Tyre for the wheel that turns a nylon link track round at the vehicle's front. Four per vehicle, forty a year.

From the wheel's axis: the aluminium rim is 156 mm in diameter and 35 mm wide, with 0.6 mm chamfers at its edges. A steel cross-piece stands 100 mm from the axis. Wheels run in pairs 20 mm apart, and the track's guide horns, 15 mm wide, pass through that gap, rubbing the flanks in turns.

The track wraps about 128 degrees. A pair carries up to 5 kN when a stone is caught, so 2.5 kN per tyre. Top speed is about 335 rpm. It meets grit, mud and water, must run quietly, and must not creep round or off the rim.

Grit between nylon links and a bare aluminium rim would wear both, so the tyre is tough TPU, moulded straight on the primed rim. The bond keeps it from creeping, which a stretched-on ring could not promise under side rubbing.

It is 7 mm thick, for 170 mm outside, and stays 15 mm clear of the cross-piece. The thickness is even all round, so it fills and cools evenly from one sprue in its side.

The tyre is 33.8 mm wide and begins where the rim's chamfers end, so no thin edge laps over them. Corners of radius 2.5 let the guide horns slide past without lifting the edge. They leave a 28.8 mm flat: 2.5 kN over about 150 x 28.8 mm is 0.6 MPa on average, though the flat links press harder at their middles.

CAD program (build123d, mm):

```python
"""Idler tyre."""

from build123d import *

WHEEL_W = 35
IDLER_D = 170
IDLER_RIM = 156


def outline(points, on=Plane.XY):
    """A polygon; a corner's third number is its radius."""
    with BuildSketch() as sketch:
        Polygon(*[p[:2] for p in points], align=None)
        for x, y, radius in [p for p in points if len(p) > 2]:
            fillet(sketch.vertices().sort_by_distance((x, y, 0))[0], radius)
    return on * sketch.sketch


rim = IDLER_RIM
tread = IDLER_D

with BuildPart() as band:
    revolve(outline([(rim / 2, 0.6), (tread / 2, 0.6, 2.5), (tread / 2, WHEEL_W - 0.6, 2.5), (rim / 2, WHEEL_W - 0.6)], Plane.XZ), Axis.Z)

result = band.part
```
